Four small brushed motors in a cleaning robot, two for its wheels and two for its side brushes, each need the same first pinion.

- Shaft: steel, 2 mm, knurled at its end, which stands 5.9 mm beyond the motor's face.
- Motor's boss: round the shaft, 6.4 mm across, stands 1.6 mm beyond the same face.
- Mating gear: nylon, 42 teeth, module 0.5, 20°, profile shift −0.3, face 2.5 mm wide, from 1.9 to 4.4 mm beyond the motor's face; centre distance 14 mm.
- Reduction: 3 to 1.
- Speed: 8,500 rpm, either way on the wheels.
- Torque: 4.5 mN m in use, 9 mN m at peak.
- The pinion must stay on the shaft for life without a key or screw, and run quietly with a little grease.
- Quantity: 400,000 a year.

A 3 to 1 step against 42 teeth means 14 teeth. Plain 20° teeth would be undercut below 17, so I shift the profile by +0.3, which also matches the mating gear's −0.3 and keeps the 14 mm centre distance.

Moulded acetal runs quietly on nylon, and the load is small: 9/3.5 = 2.6 N on a tooth, about 6 MPa at its root.

The bore is 1.96 mm, a press of 0.04 mm on the shaft, and the knurl bites into it. Between bore and tooth roots lie 2 mm of plastic, which hold that press. The pinion is 4 mm long although the mating face is only 2.5 mm: the extra length grips more shaft. It all lies beyond the mating gear, so the depth of the press still matters: flush with the shaft's end, the pinion starts at 5.9 − 4 = 1.9 mm, level with the gear and 0.3 mm clear of the motor's boss. Press it on flush, within 0.1 mm: deeper, it nears the boss, and left proud, it loses that much of the 2.5 mm of engagement. A 0.3 mm chamfer at one end of the bore finds the shaft.

The model, in FreeCAD:

```python
"""Motor pinion. z = 0 is its end toward the motor, 1.9 mm beyond the motor's face."""

import FreeCAD as App
import Part
from FreeCAD import Vector
from math import acos, cos, degrees, radians, sin, tan

LEAD_IN = 0.3
STAGES = [(0.5, 14, 42, 2.5), (0.6, 13, 36, 2.5), (0.7, 13, 32, 3), (0.8, 13, 36, 3.8)]
SHIFT = 0.3
BACKLASH = 0.12
PINION_W = 4
PINION_PRESS = 0.04
PIN_D = 2


def polar(r, angle):
    return Vector(r * cos(radians(angle)), r * sin(radians(angle)), 0)


def lead_in(shape, points, d, z, way, size=LEAD_IN):
    """Chamfers the mouths of holes at height z; way is 1 where they open upward, -1 where downward."""
    for x, y in points:
        shape = shape.cut(Part.makeCone(d / 2 + size, d / 2 - 0.2, size + 0.2, Vector(x, y, z), Vector(0, 0, -way)))
    return shape


def teeth(module, count, shift=0):
    """Involute spur teeth of 20 degrees; the first points along x."""
    pitch, angle = module * count / 2, radians(20)
    base, tip, root = pitch * cos(angle), pitch + module * (1 + shift), pitch - module * (1.25 - shift)

    def half(r):
        a = acos(min(1, base / r))
        return 90 / count + degrees((shift * module * tan(angle) - BACKLASH / 4) / pitch + tan(angle) - angle - tan(a) + a)

    low, edges = max(root, base), []
    flank = (low, low + 0.4 * (tip - low), tip)
    for k in range(count):
        mid, step = 360 * k / count, 360 / count
        up = [polar(r, mid - half(r)) for r in flank]
        down = [polar(r, mid + half(r)) for r in flank[::-1]]
        edges.append(Part.Arc(*up).toShape())
        edges.append(Part.LineSegment(up[-1], down[0]).toShape())
        edges.append(Part.Arc(*down).toShape())
        edges.append(Part.Arc(down[-1], polar(root, mid + step / 2), polar(low, mid + step - half(low))).toShape())
    return Part.Face(Part.Wire(edges))


bore = PIN_D

p = teeth(*STAGES[0][:2], SHIFT).extrude(Vector(0, 0, PINION_W))
p = p.cut(Part.makeCylinder((bore - PINION_PRESS) / 2, PINION_W))
p = lead_in(p, [(0, 0)], bore - PINION_PRESS, 0, -1)

result = p
Part.show(result)
```
